At five places in and behind a laboratory gas cart, two twin-ferrule fittings for 6 mm tube face each other on one axis, and a rigid link has to carry gas from one to the other. Their mouths are 40.5 mm apart, each takes the tube 15.3 mm deep, and the tube must run straight for at least 20 mm from either end. Nitrogen, argon, oxygen or a mixture of them passes at up to 3 bar and 500 cm³/min, measured at room pressure, on its way to wafers being coated, so the link mustn't rust or shed particles; 200 are needed a year.

Since the fittings are in line, a straight piece of tube is enough. Its length is 40.5 + 2 x 15.3 = 71.1 mm, so that both ends reach the floors of their sockets. They are sawn square to seat there, and deburred inside and out, because a burr could score the fitting or break off into the gas.

I choose tube of 6 mm with a 1 mm wall. Pressure doesn't decide this: 0.3 MPa x 4 mm / (2 x 1 mm) is only 0.6 MPa in the wall. The ferrules do, because they squeeze the tube as they grip, and the wall has to bear that.

The bore of 4 mm is still ample. At 500 cm³/min, or 8.3 cm³/s, through 0.126 cm² the gas moves at about 0.7 m/s.

The material is 316L, passivated after sawing. Since oil can catch fire in oxygen, the tube is then cleaned for oxygen service, bore included, and stays capped until it is fitted. It doesn't rust in moist air or oxygen, and it needs no coating that could flake into the gas.

CAD program (build123d, mm):

```python
"""Link tube."""

from build123d import *

ADD = Mode.ADD
LINE_D = 6
LINE_WALL = 1
SOCKET = 15.3  # a twin-ferrule fitting 6 takes this much tube, which runs straight for 20 or more
BULKHEAD_IN = 26
CUBE = 600
PANEL_FACE = CUBE / 2 - 1
MFC_Y = 70
MFC_L = 124
CHECK_L = 60
CHECK_Y = (MFC_Y + MFC_L / 2 + PANEL_FACE - BULKHEAD_IN) / 2
LINK_TUBE_L = CHECK_Y - CHECK_L / 2 - MFC_Y - MFC_L / 2 + 2 * SOCKET
PLANES = {"X": Plane.YZ, "Y": Plane.XZ, "Z": Plane.XY}


def plane_of(axis):
    return PLANES[axis] if isinstance(axis, str) else Plane(axis)


def outline(corners):
    """A polygon; a third number rounds that corner, or chamfers it if negative."""
    with BuildSketch() as sketch:
        Polygon(*[corner[:2] for corner in corners], align=None)
        for x, y, size in (corner for corner in corners if len(corner) == 3):
            (fillet if size > 0 else chamfer)(sketch.vertices().sort_by_distance((x, y, 0))[0], abs(size))
    return sketch.sketch


def turned(profile, axis="Z", mode=ADD):
    """A profile of (radius, length) revolved about X, Z or the z axis of a place."""
    plane = plane_of(axis)
    revolve(Plane(plane.origin, plane.x_dir, -plane.y_dir) * outline(profile), Axis(plane.origin, plane.z_dir), mode=mode)


def sleeve(outside, bore, start, end, axis="Z", mode=ADD):
    turned([(bore / 2, start), (outside / 2, start), (outside / 2, end), (bore / 2, end)], axis, mode)


length = LINK_TUBE_L

with BuildPart() as tube:
    sleeve(LINE_D, LINE_D - 2 * LINE_WALL, 0, length)

result = tube.part
```
